If its control fails, a robot must still stop turning about its base at about 170° to either side, and this part under the swinging frame takes the blow against a fixed lug. The frame offers a flat face with a 48 mm bore, 50 mm deep and chamfered 1 mm at its mouth, 318 mm from the swing axis, and an M10 cross thread that enters the bore 20 mm above the face; measured down from that face, the lug spans 130 to 212 mm, is about 50 mm wide near its top, widens downward by 2° a side and points at the axis, while ribs of the base leave room only down to 170 mm. The drive can push with 7,840 Nm, which is 24.7 kN at this radius. At worst the arm arrives at 100° a second, with 150 kg held out to 3.20 m. We need 1,500 a year, replaceable from below.

This is a short cantilever, so bending decides it. The pin reaches 160 mm below the face and overlaps the lug by 30 mm, but the lug's draft makes it touch near the pin's tip, about 157 mm from the frame. A diameter of 52 mm there stops the swing at 180° − asin(51/318) = 170.8°.

Inside the bore the pin has two 62 mm lands with a 60 mm neck between them. The set screw presses on this neck, so any burr it raises stays below the lands and the pin still pulls out. The drive's push strains the pin most just under its collar, with 3.7 kNm and 190 N/mm². Plain structural steel would stand that.

That covers the push, not the blow. At full speed the 150 kg alone bring 2.3 kJ and the arm, whose wrist alone weighs about as much, nearly twice that again, some 7 kJ in all, while a 48 mm pin with a 42 mm neck springs back from less than 20 J and may bend or break in the neck without stopping the arm. So this pin is made to bend, and to do so in the open: inside the bore it has no room, and would tear at the mouth. Under its 70 mm collar it is 58 mm thick and tapers to 52 mm over 42 mm, which spreads the bend; the 62 mm in the bore are about 15% stronger against the same force. I use 42CrMo4, hardened and tempered to yield at 650 N/mm²; structural steel, with half that, would let the arm run on more than twice as far.

The taper yields at about 140 kN, and at 175 kN once the pin leans on the lug's top edge. As the steel hardens, this can reach some 250 kN, which the frame, the lug and the robot's main bearings must bear too. From about 200 kN the pin also yields a little at the bore's mouth, so it may stick there and have to be driven out with wedges between collar and frame. Even 175 kN, less the drive's 25 kN, use up the 7 kJ within about 47 mm, so after a blow at full speed the arm comes to rest near 179°, not 170°, and the space around it must allow for that. The pin then leans by some 25°, still has about 18 mm of the lug before its tip, and is stretched by up to 30% on its outside. With a reduction of area of 50% the steel should take that without cracking; one of the first pins is to be bent as far in a press, held in a bore like the frame's. After such a blow the pin is replaced.

The frame's designer is asked for a 62 mm bore, 80 mm deep, in a face machined 74 mm wide, with the cross thread 40 mm above the face and about 30 mm of iron round the bore. The frame is only about 65 mm thick on the bore's side toward the swing axis, so it must grow upward there. This pin does not fit the 48 mm bore.

The collar seats against the frame's face and sets the height. A mere step from 52 to 48 mm, with its own 0.8 mm chamfer and the bore's 1 mm, would leave a ring only 0.2 mm wide to seat on; the collar, with 1 mm chamfers on collar and bore, leaves 2 mm. Everything is round, so one turned piece does it, painted against rust below the frame's face only, as the lands have just 0.02 mm of play a side.

CAD program (CadQuery, mm):

```python
"""Stop pin. z = 0 is its lower end and z points up; the frame's face lies at z = 160."""

import cadquery as cq

PLAY = 0.04  # off spigots and shafts that slide in
LEAD = 1  # lead-in chamfer

STOP_PIN_D = 62  # in the frame
SPIGOT_R = (STOP_PIN_D - PLAY) / 2
GROOVE_R = (STOP_PIN_D - 2) / 2
GROOVE_LEAD = 0.4 * (SPIGOT_R - GROOVE_R)  # chamfer on the groove's rims

STOP_PIN = [
    *[(0, 0), (25, 0), (26, 1), (26, 110), (29, 152)],  # a blow at full speed bends the taper, which has room to give
    *[(34, 152), (35, 153), (35, 159), (34, 160)],  # collar
    (SPIGOT_R, 160),
    *[(SPIGOT_R, 193 - GROOVE_LEAD), (SPIGOT_R - GROOVE_LEAD, 193), (GROOVE_R, 193)],
    *[(GROOVE_R, 207), (SPIGOT_R - GROOVE_LEAD, 207), (SPIGOT_R, 207 + GROOVE_LEAD)],
    *[(SPIGOT_R, 237 - LEAD), (SPIGOT_R - LEAD, 237), (0, 237)],
]

result = (
    cq.Workplane("XZ")
    .polyline(STOP_PIN)
    .close()
    .revolve(360, (0, 0, 0), (0, 1, 0))
    # taper to collar
    .edges(cq.selectors.BoxSelector((-30, -30, 151), (30, 30, 153), boundingbox=True))
    .fillet(5)
    # collar to spigot; this fillet lies within the chamfer of the bore
    .edges(cq.selectors.BoxSelector((-32, -32, 159.5), (32, 32, 160.5), boundingbox=True))
    .fillet(0.8)
)
```
